The jet from this nozzle pushes a pool robot along, and the owner turns it to steer. Two per robot, 40,000 a year.

Datum: the swivel's centre; y out along the jet, z up along the swivel's axis.
- Socket: a tube along y, 74.6 mm across at the centre, with flats at z +33.5 and −33.8. It runs from a stop face at y −24.1 to its mouth at y 6.5.
- Below: a 4 mm pivot pin stands up to z −30.5.
- Above: a knob with an M5 stud comes down through the flat. Its nut, 8 mm across flats and 4.7 mm high, must stay in the nozzle when the knob is taken out.
- Outlet flap: a disc 52.4 mm across and 5.2 mm deep, on a 2 × 32 mm pin 23 mm above its centre. Its top is cut off straight 2.3 mm below the pin. The pin has a straight knurl at the end that goes in last. It opens by 80° and must seal when shut.

Swivel 25° each way, with readable settings. Flow 5 l/s, thrust about 14 N. Chlorinated water.

To swivel in a round socket, the inner end is a ball of 74 mm with flats at ±33.5 mm, which leaves 0.3 mm round the ball and under its lower flat. The knob pulls the upper flat against the socket, and friction holds the setting. The ball ends at y −10; at 25° its rear edge meets the socket's stop face.

Inside, the bore narrows to 49 mm, and a lintel closes it above z 19, where the flap's straight top shuts. That leaves 1,770 mm², which gives 5 l/s a speed of about 2.8 m/s. Round the bore lies a seat 2.2 mm wide for the flap, inside a rim that shields the flap's edge.

The knob's nut slides into a pocket from behind, and a tab staked up hot shuts it in. Three grooves on the barrel mark the settings.

The nozzle is moulded in ABS, parted round the ball's middle, with slides for the flats and their holes. The flap pin's seats are reamed to 1.985 mm in a jig, so that the pin stays tight.

The model, in CadQuery:

```python
"""Nozzle."""

import math
import cadquery as cq

DRAFT = 0.6  # on ribs, bosses and bores
SWIVEL = 25
BALL_R = 37
BALL_FLAT = 33.5
BALL_BACK = 10
STEP_R, STEP_Y, BARREL_R, MOUTH_Y, MOUTH_R, SEAT_Y, JET_R = 31.5, 15, 29, 26, 26.7, 20.8, 24.5
FLAP_PIN_Y = 23.3
FLAP_PIN_Z = 23
FLAP_PIN_SEAT = 1.985
PIVOT_D = 4
KNOB_NUT_H = 4.7
NUT_BACK, NUT_TAB_W, NUT_TAB_L, NUT_TAB_T = -4.9, 4, 3.6, 1.4  # a tab, staked up behind the knob's nut, shuts it in


def tan(degrees):
    return math.tan(math.radians(degrees))


def rib(x0, x1, y0, y1, tip, root, draft=DRAFT):
    """A rib or pad along Z, of this size at its tip and growing toward its root."""
    w, h, g = abs(x1 - x0), abs(y1 - y0), abs(root - tip) * tan(draft)
    return (
        cq.Workplane("XY", origin=((x0 + x1) / 2, (y0 + y1) / 2, tip))
        .rect(w, h)
        .workplane(offset=root - tip)
        .rect(w + 2 * g, h + 2 * g)
        .loft(ruled=True)
    )


def along(*sizes):
    """A rib with X as it is, its Y down, its Z along the jet."""
    return rib(*sizes).rotate((0, 0, 0), (1, 0, 0), -90)


NUT_TOP = BALL_FLAT - 2.4
NUT_SEAT = NUT_TOP - KNOB_NUT_H - 0.2
NUT_FLOOR = NUT_SEAT - NUT_TAB_T


def nozzle_bore():
    bore = (
        cq.Workplane("XY")
        .polyline([
            (0, -BALL_BACK - 1),
            (BALL_R - 3.6, -BALL_BACK - 1),
            (BALL_R - 3.9, 5),
            (JET_R + 0.3, SEAT_Y - 3),
            (JET_R, SEAT_Y + 1),
            (0, SEAT_Y + 1),
        ])
        .close()
        .revolve(360, (0, 0, 0), (0, 1, 0))
    )
    for side in (-1, 1):
        roof = along(-30, 30, side * 40, side * (NUT_TOP - 0.2), -BALL_BACK - 2, 12)
        bore = bore.cut(roof)
    housing = along(-6.4, 6.4, -40, -NUT_FLOOR, NUT_BACK, 20)  # for the knob's nut
    slot = along(-4.1, 4.1, -NUT_TOP + 0.05, -NUT_SEAT, 4.8, -BALL_BACK - 1)
    lintel = along(-30, 30, -40, -FLAP_PIN_Z + 4, SEAT_Y - 2.4, SEAT_Y + 2)
    coring = (
        cq.Workplane("YZ")
        .polyline([
            (4, NUT_SEAT + 0.1),
            (16, NUT_SEAT + 0.25),
            (16, NUT_SEAT + 1.2),
            (13, NUT_TOP - 1.7),
            (9, NUT_TOP - 1.3),
            (7.8, NUT_TOP - 0.2),
            (4, NUT_TOP - 0.1),
        ])
        .close()
        .extrude(5, both=True)
        .intersect(along(-3.4, 3.4, -40, -20, 17, 3))
    )
    return bore.cut(housing).cut(lintel).union(slot).union(coring)


def make_nozzle():
    shoulder = 9
    scale_turn = math.degrees(math.asin((shoulder + 4) * tan(SWIVEL) / STEP_R))
    nozzle = (
        cq.Workplane("XY")
        .moveTo(math.sqrt(BALL_R**2 - BALL_BACK**2), -BALL_BACK)
        .threePointArc((BALL_R, 0), (math.sqrt(BALL_R**2 - shoulder**2), shoulder))
        .lineTo(STEP_R + 0.1, shoulder + 1.5)
        .lineTo(STEP_R, STEP_Y - 0.5)
        .lineTo(BARREL_R + 0.2, STEP_Y + 0.5)
        .lineTo(BARREL_R, MOUTH_Y)
        .lineTo(MOUTH_R + 0.1, MOUTH_Y)
        .lineTo(MOUTH_R, SEAT_Y)
        .lineTo(0, SEAT_Y)
        .lineTo(0, -BALL_BACK)
        .close()
        .revolve(360, (0, 0, 0), (0, 1, 0))
        .intersect(cq.Workplane("XY").box(100, 100, 2 * BALL_FLAT))
        .cut(nozzle_bore())
    )
    knob_hole = cq.Workplane("XY", origin=(0, 0, NUT_FLOOR - 1)).circle(5.3 / 2).extrude(41 - NUT_FLOOR)
    pivot_hole = cq.Workplane("XY", origin=(0, 0, -40)).circle((PIVOT_D + 0.2) / 2).extrude(11)
    tab = rib(-NUT_TAB_W / 2, NUT_TAB_W / 2, NUT_BACK - NUT_TAB_T, NUT_BACK, NUT_FLOOR, NUT_FLOOR + NUT_TAB_L, 0)
    flap_pin = cq.Workplane("YZ", origin=(-30, FLAP_PIN_Y, FLAP_PIN_Z)).circle(FLAP_PIN_SEAT / 2).extrude(60)
    nozzle = nozzle.cut(knob_hole).cut(pivot_hole).union(tab).cut(flap_pin)
    for mark in (-scale_turn, 0, scale_turn):  # the three settings of the scale
        groove = rib(-0.5, 0.5, shoulder + 2, STEP_Y + 1, STEP_R - 0.5, STEP_R + 2, 5)
        nozzle = nozzle.cut(groove.rotate((0, 0, 0), (0, 1, 0), mark))
    return nozzle


result = make_nozzle()
```
